The side rails of a generator skid are channels that open outward, 320 mm high and 100 mm deep, folded from 4.76 mm steel with 35 mm lips and 6 mm inside radii. This piece stiffens a rail's end and gives a removable end plate something to bolt to: three M10 bolts, 55 mm out from the web's inner face and 46, 160 and 274 mm above the floor, each clamping with about 25 kN. It takes no lifting load, stands in damp plant rooms, and 1,200 are needed a year.

The channel would spread or fold at its open end, so I fill the whole section with one flat plate, welded in. S235 welds well to the rail, and a laser cuts outline and holes in one go, with no bend.

The plate reaches from web to lips, and between the lips it runs out to the full 100 mm, 1 mm clear of their edges. Its four inner corners are cut off by 10 mm, which clears the 6 mm bend radii and lets the plate sit flat against web and flanges.

The thickness is 6.35 mm. A flanged M10 nut bears on about 295 mm², so 25 kN presses with 85 MPa, well under yield. The holes are 11 mm, which leaves play for a welded skid. At 55 mm from the web's inner face there is room for a socket round each nut.

The model, in CadQuery:

```python
"""End rib."""

import cadquery as cq

CLEAR = {4: 4.5, 5: 5.5, 6: 6.6, 8: 9, 10: 11, 12: 13.5, 14: 15, 16: 17.5}
SKID_W = 1100
SKID_H = 320
RAIL_T, RAIL_FLANGE, RAIL_LIP = 4.76, 100, 35
WEB_Y = SKID_W / 2 - RAIL_FLANGE
RIB_T = 6.35
END_BOLT_Y, END_BOLT_Z = 505, (46, 160, 274)


def rail_rib(thickness):
    """Origin on the floor, under the inner face of the rail's web."""
    snipe, lip = 10, RAIL_FLANGE - RAIL_T
    low = [
        (RAIL_T, RAIL_T + snipe),
        (RAIL_T + snipe, RAIL_T),
        (lip - snipe, RAIL_T),
        (lip, RAIL_T + snipe),
        (lip, RAIL_LIP + 1),
        (RAIL_FLANGE, RAIL_LIP + 1),
    ]
    high = [(y, SKID_H - z) for y, z in reversed(low)]
    return cq.Workplane("YZ").polyline(low + high).close().extrude(thickness / 2, both=True)


bolt_holes = (
    cq.Workplane("YZ")
    .pushPoints([(END_BOLT_Y - WEB_Y, z) for z in END_BOLT_Z])
    .circle(CLEAR[10] / 2)
    .extrude(RIB_T, both=True)
)

result = rail_rib(RIB_T).cut(bolt_holes)
```
